This tray lines the base of a charging case. It carries a 1 N quadcopter and, with that lifted out, seats two batteries. Datum: case centre on the table, y rearward, z up, mm.
- Base: inner half-width 79.7 at rim z 29, floor z 2.5; 2 x 6 screws from below at (±50, ±74), cup tops z 6.5.
- Charger board: 28 wide, top z 3.8, on 2.2 pins at (0, −11), (−10.5, 60), (10.5, 63); 1.4 x 4 screw at (0, 0) through a 3.5 hole.
- Contacts: y 0 and ±3.4, heels |x| 11, crests |x| 24.4, about 1 N each.
- Batteries at x ±42: foot radius 24; snap edges at radius 23.4 inboard, 23.1 outboard, held 2.3 above the seat; key holes, 3 across, at (−42, −21.2) and (42, 21.2).
- Aircraft feet: 6.4 diameter, radius 59 on the diagonals, soles z 5. Round them the body's four lobes hang to z 6 and reach radius 65.5; belly z 9.2, its power button z 9.1.
- Hinge leaves: 15.6 wide, x ±32.7, their upright plates at y 77.8 to 79.4.
- Latch: 42 wide, at the front; hold its 2.4 pivot down at y −78.2, z 4.2. It swings 4.5° inward, where the tray stops it.
- 50,000 a year.

One ABS moulding with 1.2 mm walls does all of this, and 50,000 a year pays for its mould. The battery seats sit beside the 28 mm board, so their floors can drop to z 4, with windows for the contacts. Each seat has two 8 mm wide catches at radius 22.7, which overlap the battery's edges by 0.7 and 0.4 mm. The floor is open under each catch, so steel from the mould's lower half forms the undercut without a slide.

Six contacts push up with about 6 N in the middle of a thin floor. A 5 mm boss at the centre takes the small screw there, its 3.2 mm nose passing the board, and ties the floors together between the contact rows. Ribs hold the contact heels and the latch pivot down.

The foot pockets open in 45° funnels, 2.5 mm wide, so the aircraft can be set down roughly. Their inner walls then centre it with about 0.3 mm of play. Slots in the rear blocks pass the hinge leaves.

The model, in FreeCAD:

```python
"""Tray."""

import FreeCAD as App
import Part
from FreeCAD import Vector
from math import cos, radians, sin, tan

SIDES = (-1, 1)
DRAFT = 0.6
RIB_DRAFT = 1
SHUT_DRAFT = 3  # where the halves of a mould shut on each other
WHEELBASE = 118
ARM = WHEELBASE / 2
SMALL_SCREW = (1.4, 4)
SMALL_PILOT = 1.15
SEAT_R = 24.65
TUB_T = 1.1
LUG_TIP = 22.7
LUG_W = 8
LUG_Z = 2.3
KEY_AT = (0, -21.2)
KEY_D = 2
SCAR = (5, 0.3)  # a dimple that clears the scar of a gate
PAD_X = 17.6
PAD_PITCH = 3.4
PAD_YS = (-PAD_PITCH, 0, PAD_PITCH)  # minus, thermistor, plus
PAD_WINDOW = (14.2, 20.2, 17.2)  # from, to, width
THIN_BOARD = 0.8
CONTACT_T = 0.3
CONTACT_W = 2.4
CONTACT_R = 0.6
CONTACT_STROKE = 0.7
CASE_W = 164
CASE_R = 38
CORNER_XY = CASE_W / 2 - CASE_R
CASE_FOOT = (8, 1)
BASE_Z = CASE_FOOT[1]
BASE_FLOOR = BASE_Z + 1.5
SEAM_Z = 27
LIP_H = 2
LIP_Z = SEAM_Z + LIP_H
LIP_IN = 79.7
TRAY_T = 1.2
TRAY_IN = 77.8
TRAY_Z = 9
TRAY_SLOPE = 18
TRAY_BLEND = 10
TRAY_GATE = (0, -32)
SEAT_X = 42
SEAT_Z = 4
SEAT_RIM_R = 27.8
POCKET_Z = 5
POCKET_LEAD = 2.5
POCKET_FROM = 57.4
CASE_SCREW = (2, 6)
CASE_PILOT = 1.6
CASE_BOSS_D = 4.2
CASE_SCREWS = [(x * 50, y * 74) for x in SIDES for y in SIDES]
CUP_Z = (5, 6.5)
HINGE_X = 32.7
LEAF_W = 15.6
BLOCK_W = 18.4
BLOCK_Y = 75.6
LATCH_W = 42
LATCH_BAR_Z = SEAM_Z - 4.5
LATCH_BACK = -78.2
LATCH_PIVOT = (LATCH_BACK, 4.2)
LATCH_PIN = (2.4, 50)
LATCH_RIB_X = 23
CHARGER_Z = BASE_FLOOR + 0.5
CHARGER_TOP = CHARGER_Z + THIN_BOARD
CHARGER_PINS = [(0, -11), (-10.5, 60), (10.5, 63)]
CHARGER_PIN_D = 2.2
CHARGER_BOSS = (5, 3.2)  # diameters of the boss for the charger's screw, and of its nose, which passes the board
CHARGE_CONTACT = (11.3, 50, SEAT_Z + TUB_T + CONTACT_STROKE - CHARGER_TOP)


def slope(angle):
    return tan(radians(angle))


def placed(shape, x, y, angle=0):
    """A copy of the shape, turned about Z and then moved to x, y."""
    return shape.rotated(Vector(0, 0, 0), Vector(0, 0, 1), angle).translated(Vector(x, y, 0))


def rounded_rectangle(width, depth, radius, z):
    """A level wire around the Z axis."""
    x, y = width / 2 - radius, depth / 2 - radius
    centres = [(x, y), (-x, y), (-x, -y), (x, -y)]
    arcs = [Part.makeCircle(radius, Vector(cx, cy, z), Vector(0, 0, 1), 90 * i, 90 * i + 90) for i, (cx, cy) in enumerate(centres)]
    edges = []
    for i, arc in enumerate(arcs):
        following = arcs[(i + 1) % 4]
        edges += [arc, Part.makeLine(arc.Vertexes[-1].Point, following.Vertexes[0].Point)]
    return Part.Wire(edges)


def stud(diameter, start, end, draft=RIB_DRAFT):
    """A round boss, pin or hole along Z that narrows from start to end."""
    height = abs(end - start)
    base, way = Vector(0, 0, start), Vector(0, 0, 1 if end > start else -1)
    if not draft:
        return Part.makeCylinder(diameter / 2, height, base, way)
    return Part.makeCone(diameter / 2, diameter / 2 - height * slope(draft), height, base, way)


def rib(x0, x1, y0, y1, start, end, draft=RIB_DRAFT):
    """A rib, block or slot along Z that narrows from start to end."""
    height = abs(end - start)
    x, y = abs(x1 - x0) / 2, abs(y1 - y0) / 2
    inset = height * slope(draft)
    # a wedge narrows along its own Y
    block = Part.makeWedge(-x, 0, -y, inset - y, inset - x, x, height, y, y - inset, x - inset)
    turn = App.Rotation(Vector(1, 0, 0), 90 if end > start else -90)
    block.Placement = App.Placement(Vector((x0 + x1) / 2, (y0 + y1) / 2, start), turn)
    return block


def case_body(half, start, end, draft, blend=0.0):
    """The case's rounded square, half wide at start, narrowing to end, where its edge is blended."""
    narrow = half - abs(end - start) * slope(draft)
    body = Part.makeLoft([rounded_rectangle(2 * h, 2 * h, h - CORNER_XY, z) for h, z in ((half, start), (narrow, end))], True, True)
    if blend:
        body = body.makeFillet(blend, [e for e in body.Edges if abs(e.CenterOfMass.z - end) < 0.001])
    return body


def seat_lug(floor, high):
    """The catch on the +X side of a battery seat."""
    low = floor + LUG_Z
    points = [(LUG_TIP, low), (SEAT_R + 0.3, low), (SEAT_R + 0.3, high), (LUG_TIP + 0.6, high), (LUG_TIP + 0.02, low + 0.4)]
    profile = Part.makePolygon([Vector(x, -LUG_W / 2, z) for x, z in points + points[:1]])
    return Part.Face(profile).extrude(Vector(0, LUG_W, 0))


def lug_opening(floor, inner=LUG_TIP - 0.4, width=LUG_W + 1):
    """The opening under a catch, which the mould's core passes through."""
    return rib(inner, SEAT_R + 2, -width / 2, width / 2, floor - 1.5, floor + LUG_Z, 3)


def dimple(face, way=-1):
    return stud(SCAR[0], face, face + way * SCAR[1], 30)


def contact_keeper(heel, roof, board, row):
    """A rib that holds down the heels of a row of contacts, which run along +X from heel."""
    half = row[-1] + CONTACT_W / 2
    return rib(heel + 0.1, heel + 1.5, -half, half, roof, board + CONTACT_T)


def contact_ramp(angle, height):
    """Length of a contact's straight ramp, and how far its crest lies beyond the foot."""
    turn, middle = radians(angle), CONTACT_R + CONTACT_T / 2
    ramp = (height - CONTACT_T - 2 * middle * (1 - cos(turn))) / sin(turn)
    return ramp, ramp * cos(turn) + 2 * middle * sin(turn)


def contact_start(foot, angle, height):
    """Where a contact's foot begins, from the battery's centre, if it comes from the centre."""
    return PAD_X - foot - contact_ramp(angle, height)[1]


CHARGE_HEEL = SEAT_X - 2 * PAD_X + contact_start(*CHARGE_CONTACT)  # these come from outside the seat


def bowl(depth=0.0):
    """The tray's bowl, or a surface that lies depth behind it."""
    return case_body(TRAY_IN + depth / cos(radians(TRAY_SLOPE)), LIP_Z, TRAY_Z - depth, TRAY_SLOPE, TRAY_BLEND + depth)


def pockets(depth=0.0):
    """The four pockets that take the aircraft's feet and lobes, each with a funnel at 45 degrees, or a surface that lies depth behind them."""
    rows = [(TRAY_Z + 0.5 - 0.6 * depth, POCKET_LEAD + 0.5 + 0.8 * depth), (TRAY_Z - POCKET_LEAD - 0.4 * depth, depth), (POCKET_Z - depth, depth - 0.1)]
    sunk = Part.makeLoft([rounded_rectangle(2 * (ARM + 5 - POCKET_FROM + grow), 24.8 + 2 * grow, 5 + grow, z) for z, grow in rows], True, True)
    return [placed(sunk, (ARM + 3) * cos(radians(a)), (ARM + 3) * sin(radians(a)), a) for a in (45, 135, 225, 315)]


def seat_places():
    """The two battery seats, with the contacts toward the middle. They are used with the aircraft lifted out."""
    return [(-SEAT_X, 0, 0), (SEAT_X, 0, 180)]


def seat_openings():
    return [lug_opening(SEAT_Z, PAD_WINDOW[0], 2 * PAD_PITCH + CONTACT_W + 2.4), placed(lug_opening(SEAT_Z), 0, 0, 180)]


def hinge_slots():
    return [rib(x - LEAF_W / 2 - 0.45, x + LEAF_W / 2 + 0.45, BLOCK_Y + 1.05, CASE_W / 2, LIP_Z - 12, LIP_Z + 1) for x in (-HINGE_X, HINGE_X)]


def latch_notch():
    return rib(-LATCH_W / 2 - 0.8, LATCH_W / 2 + 0.8, -CASE_W / 2, -BLOCK_Y + 1, LIP_Z + 1, LATCH_BAR_Z - 0.5, SHUT_DRAFT)


def make_tray():
    seat_top = TRAY_Z + 6
    blocks = []  # they house the hinges
    for x in (-HINGE_X, HINGE_X):
        block = rib(x - BLOCK_W / 2 - 0.2, x + BLOCK_W / 2 + 0.2, BLOCK_Y - 0.15, LIP_IN, LIP_Z - 9, LIP_Z)
        blocks.append(block.common(bowl(TRAY_T / 2)))

    solids = [case_body(LIP_IN - 0.1, LIP_Z, LIP_Z - 1.5, 1)]
    solids += pockets(TRAY_T)
    holes = []
    for place in seat_places():
        solids.append(placed(stud(2 * (SEAT_RIM_R + TRAY_T) + 0.3, seat_top, TRAY_Z - TRAY_T), *place))
        solids.append(placed(stud(2 * (SEAT_R + TRAY_T) + 0.2, TRAY_Z, SEAT_Z - TRAY_T), *place))
    # screw bosses, posts that hold the charger board down, and the gate's stub
    for x, y in CASE_SCREWS:
        solids.append(placed(stud(CASE_BOSS_D + 0.4, LIP_Z - 5, CUP_Z[1]), x, y))
        holes.append(placed(stud(CASE_PILOT, CUP_Z[1], CUP_Z[0] + CASE_SCREW[1] + 0.6, 0), x, y))
    for x, y in CHARGER_PINS:
        solids.append(placed(stud(CASE_BOSS_D + 0.4, TRAY_Z, CHARGER_TOP), x, y))
        holes.append(placed(stud(CHARGER_PIN_D + 0.3, CHARGER_TOP, TRAY_Z - TRAY_T), x, y))
    for angle in (0, 180):
        solids.append(placed(contact_keeper(CHARGE_HEEL, TRAY_Z, CHARGER_TOP, PAD_YS), 0, 0, angle))
    solids.append(placed(stud(3.6, TRAY_Z, SEAT_Z - TRAY_T), *TRAY_GATE))
    # the boss of the charger's screw, which keeps the contacts from pushing the two floors apart
    solids += [stud(CHARGER_BOSS[0], TRAY_Z, CHARGER_TOP), stud(CHARGER_BOSS[1], CHARGER_TOP, CHARGER_Z, 10)]
    holes.append(stud(SMALL_PILOT, CHARGER_Z, CHARGER_Z + SMALL_SCREW[1], DRAFT))
    # two ribs keep the latch's pivot in its cradles
    for x in (-LATCH_RIB_X, LATCH_RIB_X):
        solids.append(rib(x - 0.7, x + 0.7, -LIP_IN + 0.2, -BLOCK_Y + 1, LIP_Z - 1, LATCH_PIVOT[1] + LATCH_PIN[0] / 2 + 0.1, DRAFT))

    tray = bowl(TRAY_T).multiFuse(solids).removeSplitter()
    tray = tray.cut(holes)
    tray = tray.cut(bowl())
    tray = tray.multiFuse(blocks).removeSplitter()
    tray = tray.cut(hinge_slots())
    tray = tray.cut(latch_notch())
    tray = tray.cut(pockets())
    catches = []
    for place in seat_places():
        tray = tray.cut(placed(stud(2 * SEAT_RIM_R + 0.3, seat_top + 1, TRAY_Z), *place))
        tray = tray.cut(placed(stud(2 * SEAT_R + 0.15, TRAY_Z, SEAT_Z), *place))
        for opening in (*seat_openings(), dimple(SEAT_Z)):
            tray = tray.cut(placed(opening, *place))
        for angle in (0, 180):
            catches.append(placed(placed(seat_lug(SEAT_Z, TRAY_Z), 0, 0, angle), *place))
        catches.append(placed(placed(stud(KEY_D, SEAT_Z, SEAT_Z + 1.2, 5), *KEY_AT), *place))
    return tray.multiFuse(catches).removeSplitter()


result = make_tray()
Part.show(result)
```
